- Closes the open front of a sheet cover on a robot's turret, and carries a motor driver board on its back.
- It stands on the turret's table, a 10 mm plate of grade 2 titanium. Datum: the table's top, at the middle of the cover.
- The cover's opening is 220 mm wide and 110 mm high inside, with 3 mm corner radii. The cover lifts off over this part. A foam strip, 4 mm wide and 2 mm thick, seals between them.
- The board's base is 112 × 92 mm, on four M3 screws at 100 × 80 mm.
- Five lead bundles pass: 11.2, 8.6 and 8.6 mm on the left, 10 and 8.6 mm on the right. They already have their plugs on.
- Rain, and the jolts of driving.
- 40 a year.

The table is titanium, so a titanium plate can be welded straight to it, and the joint needs no seal or screws. The plate is flat and laser-cut.

It is 4 mm thick. That gives the foam strip a seat of its own width and gives M3 threads eight turns.

The outline is 217.2 × 108.6 mm, which leaves 1.4 mm to the cover all round. The 2 mm foam is squeezed by almost a third, and the cover still lifts off.

The board sits in the middle, with its screws 17 and 97 mm above the table. About 52 mm remains at each side. A 40 mm hole fits there, 82 mm from the middle and 40 mm up, with over 6 mm of plate to the outer edge and 6 mm to the board's base. Holes of that size let the plugs through, and split grommets then close round the leads.

The model, in build123d:

```python
"""Turret wall."""

import math
from build123d import *

X = Vector(1, 0, 0)
Y = Vector(0, 1, 0)
CUT = Mode.SUBTRACT


def grid(xs, ys):
    return [(x, y) for x in xs for y in ys]


def both(*sizes):
    return [sign * size for size in sizes for sign in (-1, 1)]


BOARD_SCREWS = grid(both(50), both(40))
WALL_T = 4
COVER_Y = 112
COVER_H = 110
COVER_T = 2
WALL_GAP = 1.4
WALL_BOARD_Z = 57
GROMMET_D, WALL_GROMMETS = 40, {"Left": (82, 40), "Right": (-82, 40)}


def outline(plane, corners):
    """A closed sketch through corners: (x, y) sharp, or (x, y, r) rounded; a fourth item makes the corner an arc of radius r about (x, y)."""
    if sum(a[0] * b[1] - a[1] * b[0] for a, b in zip(corners, corners[1:] + corners[:1])) < 0:
        corners = corners[::-1]
    rounds = [(Vector(c[0], c[1]), c[2] if len(c) == 4 else 0) for c in corners]
    pairs, normals = list(zip(rounds, rounds[1:] + rounds[:1])), []
    for (a, ra), (b, rb) in pairs:
        way, lean = (b - a).normalized(), (ra - rb) / (b - a).length
        normals.append(way * lean + Vector(way.Y, -way.X) * math.sqrt(1 - lean * lean))
    with BuildSketch(plane) as sketch:
        with BuildLine():
            for k, ((a, ra), (b, rb)) in enumerate(pairs):
                if ra:
                    start, end = (math.degrees(math.atan2(n.Y, n.X)) for n in (normals[k - 1], normals[k]))
                    CenterArc(a, ra, start, (end - start) % 360)
                Line(a + normals[k] * ra, b + normals[k] * rb)
        make_face()
        for corner in corners:
            if len(corner) == 3:
                fillet(sketch.vertices().sort_by_distance(corner[:2])[0], corner[2])
    return sketch.sketch


def across(x=0):
    return Plane.YZ.offset(x)


def on_x(x, points):
    return [(x, y, z) for y, z in points]


def shifted(points, x, y):
    return [(p[0] + x, p[1] + y) for p in points]


def facing(point, out):
    """The place at point whose z looks along out."""
    out = Vector(out).normalized()
    first = Y if abs(out.X) > 0.9 else X
    return Plane(point, x_dir=first - out * first.dot(out), z_dir=out).location


def pad(plane, corners, thickness, mode=Mode.ADD):
    extrude(outline(plane, corners), amount=thickness, dir=plane.z_dir, mode=mode)


def bore(points, out, diameter, depth):
    with Locations(*[facing(p, out) for p in points]):
        Cylinder(diameter / 2, depth, align=(Align.CENTER, Align.CENTER, Align.MAX), mode=CUT)


def wall_outline(grown, foot=0):
    y, top, r = COVER_Y - COVER_T - WALL_GAP + grown, COVER_H - WALL_GAP + grown, 3 - WALL_GAP + grown
    return [(-y, foot), (y, foot), (y, top, r), (-y, top, r)]


with BuildPart() as part:
    pad(across(), wall_outline(0), WALL_T)
    bore(on_x(0, shifted(BOARD_SCREWS, 0, WALL_BOARD_Z)), -X, 3, WALL_T)
    bore(on_x(0, WALL_GROMMETS.values()), -X, GROMMET_D, WALL_T)

result = part.part
```
